The shaft that turns one wiper arm. Datum: the end of its barrel nearest the arm; "up" is toward the arm.

- Arm: serrated 1:3 cone, 12 to 9 mm, from 29.5 to 38.5 mm up, then M8 thread to 49.5 mm.
- Barrel: 45 mm long; two bushes of 12 mm bore, an O-ring at each end.
- Above it: a 1 mm washer, then an 18 mm wave washer in a 0.7 mm gap, with a face to press on.
- Below it: a 1 mm washer, then a push-on toothed retainer, 1.8 mm high, that bites at 11.4 mm diameter.
- Drive lever: 5 mm steel plate, 14 mm hole, 3.7 to 8.7 mm up; must never slip or lift.
- Water shield: grips a 12 mm knurl, from 11.9 to 15 mm up.
- Torque: up to 65 N m with a frozen blade; otherwise it rocks through 90°, 1.5 million times.
- Wet. 200,000 a year.

One cold-formed shaft, 99.5 mm long, does all of this. The journal is ground and plated to 11.96 mm, which leaves 0.04 mm of play in the bushes.

A shoulder of 18 mm diameter and 2 mm height stands between wave washer and lever and serves both. Above it a knurled seat, 14.06 mm at its mean, is pressed into the lever's hole and carries the torque. The metal beyond the plate is then peened to a lip of 16.5 mm, which keeps the lever from lifting. Further up, a second knurl, 11.96 mm at its mean, holds the water shield.

This lip decides the steel: 23MnB4 spreads without splitting, where a plain medium-carbon steel may crack.

At 65 N m the shaft sees 16 × 65,000/(π × 11.96³) = 194 MPa in shear, to be proven in a torsion test.

The retainer's groove, 1 mm wide and 11.4 mm across, is rolled and lies near the free end, where no torque passes.

CAD program (CadQuery, mm):

```python
"""Spindle. z = 0 is the barrel's end nearest the arm; z runs down, away from the arm."""

import cadquery as cq

BARREL_L = 45
JOURNAL, PLAY = 12, 0.04
SHAFT_D = JOURNAL - PLAY
KNURL = 0.06  # knurls are drawn plain at their mean diameter, so much over the bore; their crests stand higher and cut in
SEAT_D, SHOULDER, LIP = 14, (18, 2), (16.5, 1.2)  # each lever sits on a knurl between a shoulder and a peened lip
WASHER_T = 1
WAVE_ROOM = 0.7
RETAINER_H = 1.8
GROOVE_D = 11.4
GROOVE_W = 1
THREAD_D = 8
TAPER = 1 / 3
SPINDLE_TIP, SPINDLE_END, ARM_CONE = -49.5, 50, (-29.5, -38.5)
ARM_CONE_D = SHAFT_D - (ARM_CONE[0] - ARM_CONE[1]) * TAPER
PLATE_T = 5
SHOULDER_Z = -WASHER_T - WAVE_ROOM
LEVER_Z = SHOULDER_Z - SHOULDER[1] - PLATE_T

r, seat, shoulder, back = SHAFT_D / 2, (SEAT_D + KNURL) / 2, SHOULDER[0] / 2, LEVER_Z + PLATE_T
lip, depth = LIP[0] / 2, LIP[1]
tip = THREAD_D / 2

# A half section of (r, z), revolved about z.
spindle = (
    cq.Workplane("XZ")
    .polyline([
        (0, SPINDLE_TIP),
        (tip - 0.8, SPINDLE_TIP),
        (tip, SPINDLE_TIP + 0.8),
        (tip, ARM_CONE[1] - 0.3),
        # From the arm's cone, over the lever's seat, to the shoulder's face.
        (ARM_CONE_D / 2, ARM_CONE[1]),
        (r, ARM_CONE[0]),
        (r, LEVER_Z - depth),
        (lip, LEVER_Z - depth),
        (lip, LEVER_Z),
        (seat, LEVER_Z),
        (seat, back),
        (shoulder, back),
        (shoulder, SHOULDER_Z),
        (r, SHOULDER_Z),
        (r, SPINDLE_END - 1),
        (r - 0.7, SPINDLE_END),
        (0, SPINDLE_END),
    ])
    .close()
    .revolve(360, (0, 0, 0), (0, 1, 0))
)

# The groove for its retainer, which stands on the washer.
groove = (
    cq.Workplane("XY", origin=(0, 0, BARREL_L + WASHER_T + RETAINER_H - GROOVE_W))
    .circle(JOURNAL)
    .circle(GROOVE_D / 2)
    .extrude(GROOVE_W)
)

result = spindle.cut(groove)
```
